- Earths a shaft that slides and turns inside an ultra-high-vacuum chamber. Two work from opposite sides.
- Datum: the axis of an M2.5 screw, radial to a fixed tube 26 mm outside. The screw's head is 4.5 across and clamps the wiper to the tube.
- The tube ends 6 past the screw. A plastic rim covers the next 2, with a notch 6 wide for the wiper to pass.
- The shaft is 7.94 across, coaxial with the tube, and free beyond the rim.
- Nothing may stand more than 17.4 from the shaft's axis, screw head included.
- Contact force 1 to 2 N; shaft stroke 75 mm, turning at 30 rpm both ways.
- Current 20 mA. No lubricant; baked at 200 °C.
- 100 a year.

A light, steady force on a dry shaft asks for a long, thin spring with a smooth heel.

The strip is 0.3 thick and 5.7 wide, so the 6 mm notch keeps it from swinging round its screw. It lies flat on the tube, bends down 35° at 8 mm, where the rim ends, and touches the shaft about 21 from the screw. The toe turns up for 3 mm, so the shaft meets a rounded heel whichever way it slides.

From the screw head's edge to the heel the spring gives about 1 mm per newton. The knee is bent 6° further than it sits, which is 1.4 mm at the heel and gives about 1.3 N. The stress at the root is then 1.3 x 19 / 0.086, about 290 MPa, low for hard 301.

The blank is laser-cut from spring strip and bent. Gold plating, 3 µm thick, prevents galling and keeps the contact clean.

The model, in CadQuery:

```python
"""Earth wiper. Two of them earth the shaft. They press on it from both sides with 1.3 N, as it slides or turns."""

from math import cos, radians, sin, tan
import cadquery as cq

CLEAR_M2_5 = 2.7
DRIVE_COLLAR_D = 26
SHAFT_D = 7.94
GUIDE_RIM = 2
GUIDE_SCREW_Z = 6
WIPER_T = 0.3
WIPER_W = 5.7
WIPER_TAIL = 3.5
WIPER_TOE = 3
WIPER_BEND = 1.5
WIPER_SLOPE = 35


def wiper_underside():
    """Tail, knee, heel and toe. The origin lies on the tube under the screw, and x points into the chamber."""
    slope, knee, heel_r = radians(WIPER_SLOPE), GUIDE_SCREW_Z + GUIDE_RIM, WIPER_BEND + WIPER_T
    drop = (DRIVE_COLLAR_D - SHAFT_D) / 2 + heel_r * (1 / cos(slope) - 1)
    heel = knee + drop / tan(slope)
    return [(-WIPER_TAIL, 0), (knee, 0), (heel, -drop), (heel + WIPER_TOE, WIPER_TOE * tan(slope) - drop)]


def bend_edge(point):
    """The edge across the wiper at a corner of its profile."""
    return cq.selectors.NearestToPointSelector((point[0], 0, point[1]))


slope = radians(WIPER_SLOPE)
tail, knee, heel, toe = wiper_underside()
tail_top = (tail[0], WIPER_T)
knee_top = (knee[0] + WIPER_T * tan(slope / 2), WIPER_T)
heel_top = (heel[0], heel[1] + WIPER_T / cos(slope))
toe_top = (toe[0] - WIPER_T * sin(slope), toe[1] + WIPER_T * cos(slope))

result = (
    cq.Workplane("XZ")
    .polyline([tail, knee, heel, toe, toe_top, heel_top, knee_top, tail_top])
    .close()
    .extrude(WIPER_W / 2, both=True)
    # Insides of the bends, then their outsides
    .edges(bend_edge(knee) + bend_edge(heel_top))
    .fillet(WIPER_BEND)
    .edges(bend_edge(knee_top) + bend_edge(heel))
    .fillet(WIPER_BEND + WIPER_T)
    .cut(cq.Workplane("XY").circle(CLEAR_M2_5 / 2).extrude(WIPER_T))
)
```
